Four of these hold an electronics tray above the battery in a mobile robot, so 4,000 a year. The base plate is 6 mm thick and the tray 2 mm; the gap between them is 84 mm. An M5 × 12 screw comes up through the plate and an M5 × 8 comes down through the tray, both on the pillar's axis. Tray and boards weigh about 2 kg. Allow for 40 N sideways in all when a wheel strikes a lip. The nearest neighbour is 10 mm from the axis. It is dry in there, but the robot may be stored in a cold van.

Both screws share one axis, so a plain round pin tapped at each end is all that's needed. Free-cutting steel suits it: the work is parting off, drilling and tapping, and the load is small. Zinc plating deals with condensation.

The pin is 10 mm across, leaving 2.5 mm of wall round the M5 threads and 5 mm to the nearest neighbour. Ten newtons each at the tray, taken as a free end, bend the foot with 0.84 N m: about 9 MPa at the threaded section.

Length is 84 mm. Each screw enters by 6 mm, and the threads are 9 mm deep, so neither can bottom before it clamps. The ends have 0.3 mm chamfers and seat flat on plate and tray.

The model, in CadQuery:

```python
"""Tray pillar."""

import math
import cadquery as cq

PITCH = {3: 0.5, 4: 0.7, 5: 0.8, 6: 1.0, 10: 1.5}  # ISO 261 coarse threads
BASE_Z = 100
BASE_T = 6
FLOOR_Z = BASE_Z + BASE_T
TRAY_Z = 190
PILLAR_D = 10
PILLAR_H = TRAY_Z - FLOOR_Z
PILLAR_THREAD = 9


def turned(*profile):
    """Round piece from its half section (radius, z)."""
    return cq.Workplane("XZ").polyline(profile).close().revolve(360, (0, 0), (0, 1))


def tap_drill_depth(m, depth):
    return depth + 3 * PITCH[m]


def tapped(m, depth):
    """The room of a blind tapped hole that runs down from z = 0."""
    r, deep = (m - PITCH[m]) / 2, tap_drill_depth(m, depth)
    return turned(
        (0, 0),
        (m / 2, 0),
        (m / 2, -depth),
        (r, -depth),
        (r, -deep),
        (0, -deep - r * math.tan(math.radians(20))),
    )


length = PILLAR_H
hole = tapped(5, PILLAR_THREAD)

result = (
    cq.Workplane("XY")
    .circle(PILLAR_D / 2)
    .extrude(length)
    .edges("%CIRCLE")
    .chamfer(0.3)
    .cut(hole.translate((0, 0, length)))
    .cut(hole.rotate((0, 0, 0), (0, 1, 0), 180))
)
```
